In a belt drive for a measuring machine's slide, this shaft joins the last reduction pulley to the pulley of the slide's long belt; along its axis, zero is the middle of the long belt. Two ball bearings, 10 x 26 x 8, have their outer faces at 12 and 42 mm and must hold the shaft endways; the belt pulley (bore 10) fills -17.2 to 9.2 and the reduction pulley (bore 10) 43.3 to 69.7, each with two M4 set screws at right angles, at -13.2 and 65.7, and both must come off over the ends. The long belt pulls sideways with 500 N and drives with up to 382 N at 19.1 mm radius, reversing, at 150 rpm; 600 shafts are needed a year.

Everything on this shaft has a 10 mm bore and must slide off an end, so it has one diameter and no shoulders. It is turned from C45, 88 mm long from -18 to 70, and then ground centreless for the bearings.

Circlips hold it endways. Their grooves, 9.6 mm across and 1.1 wide, lie just outside the two bearings, at 10.9 and 42.

The section to watch is the groove beside the belt pulley. Bending there is 500 x 12 = 6000 N·mm, or 69 MPa; the torque of 382 x 19.1 = 7300 N·mm adds 42 MPa of shear. Together that is about 100 MPa, much as at the middle of the bearing, against a yield strength of some 340; the groove is a notch, so its fatigue life is to be tested.

A flat 0.5 deep and 10 long at each end takes the first set screw of its pulley, so the torque doesn't hang on friction. The second screw clamps on the round.

The model, in CadQuery:

```python
"""Output shaft."""

import cadquery as cq

FRONT_WALL = (18, 42)
SLEEVE_Z = (12, FRONT_WALL[1])
OUTPUT_SHAFT = (10, -18, 70)
FLAT = 0.5
OUTPUT_FLATS = [(-18, -8), (60, 70)]
OUTPUT_SEATS = SLEEVE_Z
CIRCLIPS = {10: (9.6, 1, 15), 8: (7.6, 0.8, 12)}  # groove, thickness, outside


def drive_shaft(d, start, end, flats, seats):
    groove, thick, _ = CIRCLIPS[d]
    shaft = (
        cq.Workplane("XZ")
        .polyline([(0, start), (d / 2 - 0.5, start), (d / 2, start + 0.5), (d / 2, end - 0.5), (d / 2 - 0.5, end), (0, end)])
        .close()
        .revolve(360, (0, 0), (0, 1))
    )
    for z in (seats[0] - thick - 0.1, seats[1]):
        ring = cq.Workplane("XY", origin=(0, 0, z)).circle(d).circle(groove / 2).extrude(thick + 0.1)
        shaft = shaft.cut(ring)  # DIN 471
    for z in flats:
        flat = (
            cq.Workplane("XY", origin=(0, d / 2 - FLAT, z[0]))
            .box(d, d / 2 + FLAT, z[1] - z[0], centered=(True, False, False))
        )
        shaft = shaft.cut(flat)
    return shaft


result = drive_shaft(*OUTPUT_SHAFT, OUTPUT_FLATS, OUTPUT_SEATS)
```
